A litter-collecting catamaran needs a smooth cover over the middle of its bow, above the conveyor's mouth. Measure aft from the bow, out from the centreline and up from the keel. Its lower edge sits just above a support whose top is at 943, and between side hatches whose inner edges are 404 out. It must clear a beam at x 1,170 to 1,230 whose top is at 1,002, reaching 288 each side, and a cross rib behind that beam holds it up.

A light mast stands above it at x 926, height 1,097, on a visor bonded to the cover, with its cable inside and four 4.8 mm tapping screws on a 70 mm circle. Someone may grab the mast with 50 N, 225 mm up. A stop button in a 22.5 mm hole sits on the starboard shoulder at x 1,080, facing up and outward. Sun, spray, 12 a year, and no closed moulds.

One large curved skin, twelve a year and no closed mould: I form it from ASA sheet over a single male tool. ASA takes the sun unpainted. The skin is 4 mm.

The sides lean inwards all the way up from the lower edge, so the forming lifts straight off. An upright band 28 mm high runs along the bottom of each side and stiffens the free edge. Above it the surface rounds over to a top at 1,096, whose inside clears the middle of the beam by about 90 mm.

The widest part is 402 mm each side, just inside the hatches. The outline is routed, with the front drawn in to a blunt nose and the after edge swept back into two tails.

At the mast a 16 mm hole passes the cable, with four 3.9 mm holes round it, in line with the pilots in the visor, where the screws hold. A 50 N grab is 11 N m, at worst about 160 N on one screw, when the pull is diagonal. The stop button's hole is drilled square to the skin.

CAD program (CadQuery, mm):

```python
"""Hood."""

import cadquery as cq

SKIN = 4
HOOD_Z, HOOD_BAND = 944, 28  # its lower edge, and the upright band over it
HOOD_ROWS = [(x, [(b + 3, HOOD_Z - 55), (b, HOOD_Z), (b - 1, HOOD_Z + HOOD_BAND - 10), (b - 3, HOOD_Z + HOOD_BAND), (b - 12, HOOD_Z + HOOD_BAND + 8), (top + 45, z - 55), (top, z - 6), (top / 2, z)]) for x, b, top, z in (
    (640, 250, 150, 1032), (700, 250, 150, 1032), (790, 280, 175, 1058), (900, 330, 195, 1084), (1060, 388, 215, 1094), (1250, 402, 225, 1096), (1450, 402, 225, 1096), (1600, 402, 225, 1096), (1680, 402, 225, 1096))]
HOOD_TRIM = [(935, 420, 0), (780, 215, 120), (775, 0, 0), (1326, 0, 0), (1332, 205, 130), (1475, 345, 300), (1640, 460, 0)]  # half of its outline in plan
PILOT = {4.2: 3.4, 4.8: 3.9}  # for tapping screws
MAST_X = 926
MAST_Z = 1097
MAST_PCD = 70
MAST_D = 20
MAST_WALL = 2
FORE_STOP_X, FORE_STOP_ROW, STOP_HOLE = 1080, 0.735, 22.5  # stop button on the outside of the hood


def upright(half, low=0, high=1400):
    """A symmetric plan, drawn up from its starboard half with corners (x, y, radius)."""
    body = cq.Workplane("XY", origin=(0, 0, low)).polyline([(x, y) for x, y, _ in half]).close().extrude(high - low)
    for x, y, radius in half:
        if radius:
            body = body.edges("|Z").filter(lambda e: abs(e.Center().x - x) < 0.1 and abs(e.Center().y - y) < 0.1).fillet(radius)
    return body.mirror("XZ", union=True)


def blend(points, t):
    """The point at t (0 to 1) of the cubic B-spline with these control points."""
    spans = len(points) - 3
    k = min(max(int(t * spans), 0), spans - 1)
    knots = [min(max(i - 3, 0), spans) for i in range(k, k + 8)]
    p = list(points[k:k + 4])
    for level in (1, 2, 3):
        for j in range(3, level - 1, -1):
            share = (t * spans - knots[j]) / (knots[j + 4 - level] - knots[j])
            p[j] = tuple(a + (b - a) * share for a, b in zip(p[j - 1], p[j]))
    return p[3]


def on_skin(rows, u, v, wall=0):
    """The point that lies wall under the faired skin, u across and v along."""
    def spot(s, t):
        return cq.Vector(*blend([blend([(x, -b, z) for b, z in points], s) for x, points in rows], t))

    here = spot(u, v)
    if not wall:
        return here
    return here - (spot(u, v + 1e-6) - here).cross(spot(u + 1e-6, v) - here).normalized() * wall


def faired(rows, wall=0, floor=300):
    """The solid under a faired skin, or the room inside its wall."""
    count, steps, sections = 4 * (len(rows[0][1]) - 3), 3 * (len(rows) - 3), []
    for j in range(steps + 1):
        points = [on_skin(rows, i / count, j / steps, wall) for i in range(count + 1)]
        if j in (0, steps):
            points = [cq.Vector(rows[-bool(j)][0], p.y, p.z) for p in points]
        a, b = points[0], points[-1]
        sides = [b, cq.Vector(b.x, b.y, floor), cq.Vector(a.x, a.y, floor), a]
        skin = cq.Edge.makeSpline(points, parameters=list(range(count + 1)))
        sections.append(cq.Wire.assembleEdges([skin, *(cq.Edge.makeLine(p, q) for p, q in zip(sides, sides[1:]))]))
    return cq.Workplane(obj=cq.Solid.makeLoft(sections))


HOOD_NET = [(x, half + [(-b, z) for b, z in half[::-1]]) for x, half in HOOD_ROWS]


def skin_place(rows, u, x):
    """The point and the outward normal of a faired skin, u across it at the station x."""
    low, high = 0, 1
    for _ in range(40):
        v = (low + high) / 2
        low, high = (v, high) if on_skin(rows, u, v).x < x else (low, v)
    return on_skin(rows, u, v), on_skin(rows, u, v) - on_skin(rows, u, v, 1)


def mast_holes():
    middle = cq.Workplane("XY", origin=(MAST_X, 0, MAST_Z)).circle(MAST_D / 2 - MAST_WALL).extrude(-40)
    screws = cq.Workplane("XY", origin=(MAST_X, 0, MAST_Z)).polarArray(MAST_PCD / 2, 45, 360, 4).circle(PILOT[4.8] / 2).extrude(-40)
    return middle, screws


def stop_hole():
    """The hole for the stop button on the hood; z points outward."""
    at, out = skin_place(HOOD_NET, FORE_STOP_ROW, FORE_STOP_X)
    place = cq.Plane(origin=at, xDir=out.cross(cq.Vector(0, 0, 1)), normal=out)
    return cq.Workplane(place).workplane(offset=2).circle(STOP_HOLE / 2).extrude(-(SKIN + 4))


def make_hood():
    hood = faired(HOOD_NET, floor=800).cut(faired(HOOD_NET, SKIN, floor=800))
    hood = hood.intersect(upright(HOOD_TRIM, HOOD_Z))
    for holes in mast_holes():
        hood = hood.cut(holes)
    return hood.cut(stop_hole())


result = make_hood()
```
